The rear arms are the longest on our quadcopter. I need one shape for both sides, 6,000 a year, that cannot be bolted in upside down.

Right-hand side, mm from the centre line, midway between the motor rows, y towards the tail:

- Rotor axis (116, 98); shank at 45°. Motor: four M3 on a 19 circle, shaft end 7 clear.
- Two plates clamp the root and reach 8.8 beyond the outer screw.
- M3 screws at (32.5, 14.5) and (15.5, -4.8), and at (0, -10.5) one shared with the opposite root, which ends at the centre line. That one stays in while the arm is drawn out sideways.
- A fixed 5.7 mm screw head sits between the plates at (15.25, -26.25).

At 20 N thrust the motor may rise 1 mm. A landing can push up with 100 N, 28 mm past the rotor axis. Wires run on top.

Stiffness sets the thickness. From the plates' edge to the motor is 109 mm. In carbon-epoxy twill of 55 GPa with a mean width of 13 mm, 6 mm sheet rises 0.7 mm and 5 mm sheet 1.2 mm. At 6 mm the knock gives about 230 MPa at the outer screw, against 600 MPa. The arm is routed with its fibres along the shank.

The heel turns square to the centre line and ends in half a notch round the shared screw, so the arm draws out sideways.

The inner screw lies 1.6 mm off the shank's axis. Upside down, the arm would stand 7 degrees off, and a spur on the heel would then lie over the shared screw and block it. The right way up, the spur clears the fixed screw head by 1.7 mm, and by 0.9 mm on the way out.

Both faces have chamfered edges and lead-ins at the root screws, as either may lie on top.

CAD program (CadQuery, mm):

```python
"""Rear arm. The origin is the rotor axis, on the lower face, and +x points to the tip.

Places given in the frame are measured as in the brief: from the centre line, midway between the motor rows.
"""

from math import cos, radians, sin, tan
import cadquery as cq

ARM_T = 6
EDGE_BREAK = 0.3  # chamfer on every routed edge: it spares wires and straps, and leads an arm in between the plates
M3_HOLE = 3.2  # ISO 273 fine: 0.2 of play
LEAD_IN = 0.3  # where a screw enters a hole
REAR_MOTOR = (116, 98)
REAR_ANGLE = 45


def on_arm(motor, angle, x):
    """The point of an arm's centre line at x."""
    return (x, motor[1] + (x - motor[0]) * tan(radians(angle)))


def beside(point, angle, along, across):
    """The point that lies along and across an arm from another."""
    a = radians(angle)
    return (point[0] + along * cos(a) - across * sin(a), point[1] + along * sin(a) + across * cos(a))


NUT_X = 32.5
POST_X = 15.5
REAR_NUT = on_arm(REAR_MOTOR, REAR_ANGLE, NUT_X)
REAR_KEY = (0, -10.5)
REAR_POST = (POST_X, -4.8)
MOTOR_PCD = 19  # 2807 motor base: four M3 on a 19 mm circle
SHAFT_HOLE = 8
ROOT_HALF = 7.3
ROOT_GAP = 0.2  # takes the router's tolerance; the play of the screws lets a pair of roots butt
ROOT_R = 1
HEEL_R = 6
SPUR = (14, -23.5, 2)  # on the rear arm's heel, in the frame: wrong side up it meets the centre screw
PAD = [(-19, 5.9, 14), (-8.3, 12.6, 6), (0, 10.6, 9), (7.4, 12.5, 6), (17.5, 7.3, 40)]  # from the neck outward
SPEAR = (41.5, 0, 4.6)
SPEAR_WINDOW = [(11, -5, 1.8), (23, 0, 2.1), (11, 5, 1.8)]


def rounded(corners):
    """A polygon with a radius at each corner: straights and tangent arcs."""
    points = [cq.Vector(x, y) for x, y, _ in corners]
    bends = []
    for before, corner, after, (_, _, radius) in zip(points[-1:] + points, points, points[1:] + points, corners):
        way_in, way_out = (corner - before).normalized(), (after - corner).normalized()
        setback = radius * tan(way_in.getAngle(way_out) / 2)
        bends.append((corner - way_in * setback, corner + way_out * setback))
    last = bends[-1][1]
    shape = cq.Workplane("XY").moveTo(last.x, last.y)
    for start, end in bends:
        shape = shape.lineTo(start.x, start.y).tangentArcPoint((end.x, end.y), relative=False)
    return shape.close()


def along_arm(nut, angle, across, x=None, y=None):
    """The point at x, or at y, on an edge that runs beside an arm's centre line: ahead of it (-) or behind (+)."""
    start = beside(nut, angle, 0, across)
    if x is None:
        x = start[0] + (y - start[1]) / tan(radians(angle))
    return on_arm(start, angle, x)


def screw_holes(part, points):
    """M3 clearance holes with a lead-in on both faces, for screws that go down or up."""
    size = (M3_HOLE, M3_HOLE + 2 * LEAD_IN, 90)
    part = part.faces(">Z").workplane(origin=(0, 0, 0)).pushPoints(points).cskHole(*size)
    # seen from below, y is reversed
    return part.faces("<Z").workplane(origin=(0, 0, 0)).pushPoints([(x, -y) for x, y in points]).cskHole(*size)


def break_edges(plate):
    return plate.faces("|Z").edges().chamfer(EDGE_BREAK)


def arm(motor, angle, root, screws, key):
    """An arm of the +x side; turned over, it serves the other. Its root's corners, screws and key are given in the frame."""

    def local(point):
        return beside((0, 0), -angle, point[0] - motor[0], point[1] - motor[1])

    corners = [(*local(c), c[2]) for c in root] + [(x, -y, r) for x, y, r in PAD] + [SPEAR] + PAD[::-1]
    part = (
        rounded(corners)
        .extrude(ARM_T)
        .cut(rounded(SPEAR_WINDOW).extrude(ARM_T))
        .faces(">Z")
        .workplane(origin=(0, 0, 0))
        .hole(SHAFT_HOLE)
    )
    part = break_edges(part)
    part = (
        part.faces(">Z")
        .workplane(origin=(0, 0, 0))
        .polarArray(MOTOR_PCD / 2, 45, 360, 4)
        .hole(M3_HOLE)
    )
    part = screw_holes(part, [local(p) for p in screws])
    return (
        part.faces(">Z")
        .workplane(origin=(0, 0, 0))
        .pushPoints([local(key)])
        .hole(M3_HOLE)  # half a notch round the centre screw
    )


back, front = REAR_KEY[1] + ROOT_HALF, REAR_KEY[1] - ROOT_HALF
root = [  # the heel turns square to the centre line
    (*along_arm(REAR_NUT, REAR_ANGLE, ROOT_HALF, y=back), HEEL_R),
    (ROOT_GAP / 2, back, ROOT_R),
    (ROOT_GAP / 2, front, ROOT_R),
    SPUR,
    (*along_arm(REAR_NUT, REAR_ANGLE, -ROOT_HALF, x=SPUR[0]), HEEL_R),
]

result = arm(REAR_MOTOR, REAR_ANGLE, root, [REAR_NUT, REAR_POST], REAR_KEY)
```
